At the end of a grapple's cylinder, an eye passes the rod's force to a 45 mm cross pin. With the eye's centre as datum, two guide bars turn on the same pin, their inner faces 56 mm to either side, and the eye must keep them apart. The rod, 50 mm thick and of tempered alloy steel, meets the eye square to the pin, and its end will be hollowed to suit. The force reaches 223 kN in push and 154 kN in pull, while the pin turns through about 110° in the eye at each grip. It runs in dirt and must take grease from the side away from the rod. 150 a year are needed.

A plain tube does the job, and S355 welds well to the preheated rod. It is turned from tube and honed after welding, so that the heat can't spoil the bore.

The length is 110 mm, which leaves 1 mm to each guide bar and keeps them in place. Two bushes, each 30 mm long, sit at the ends of the 50 mm bore. In push they bear 223 kN / (2 × 30 × 45 mm²) = 83 MPa, acceptable for lined bronze at this slow swing.

The 50 mm between the bushes is a store for grease. An M8 × 1 nipple hole opens into it at mid-length, opposite the rod.

An outside of 70 mm leaves 10 mm of wall, and is wide enough for the whole end of the 50 mm rod to sit on. Lead-in chamfers of 1 mm guide the bushes.

The model, in FreeCAD:

```python
"""Rod eye. It stands on one end, with z along the pin: its centre is at z = EYE_HALF, and the rod comes from -x."""

import FreeCAD as App
import Part
from FreeCAD import Vector

LEAD_IN = 1
NIPPLE_D = 8
LINK_SEAT = 50
SINGLE_IN = 77
BAR_T = 20
BAR_IN = SINGLE_IN - 1 - BAR_T
EYE_HALF = BAR_IN - 1  # of the rod eye, which spaces the bars
ROD_EYE_D = 70


def half_section(points):
    """Half of a turned piece's section from (diameter, z); a third number chamfers that corner."""
    flat, corners = [Vector(d / 2, 0, z) for d, z, *_ in points], []
    for k, (at, point) in enumerate(zip(flat, points)):
        ways = (flat[k - 1] - at, flat[(k + 1) % len(flat)] - at)
        corners += [at + way.normalize() * point[2] for way in ways] if len(point) > 2 else [at]
    return Part.Face(Part.makePolygon(corners + corners[:1]))


def sleeve(bore, outside, length, lead_in=LEAD_IN, edge=0.5):
    return half_section([(bore, 0, lead_in), (outside, 0, edge), (outside, length, edge), (bore, length, lead_in)])


EYE_NIPPLE = Vector(ROD_EYE_D / 2, 0, EYE_HALF)

part = sleeve(LINK_SEAT, ROD_EYE_D, 2 * EYE_HALF, edge=LEAD_IN).revolve(Vector(0, 0, 0), Vector(0, 0, 1), 360)
part = part.cut(Part.makeCylinder(NIPPLE_D / 2, ROD_EYE_D / 2, EYE_NIPPLE, Vector(-1, 0, 0)))

result = part
Part.show(result)
```
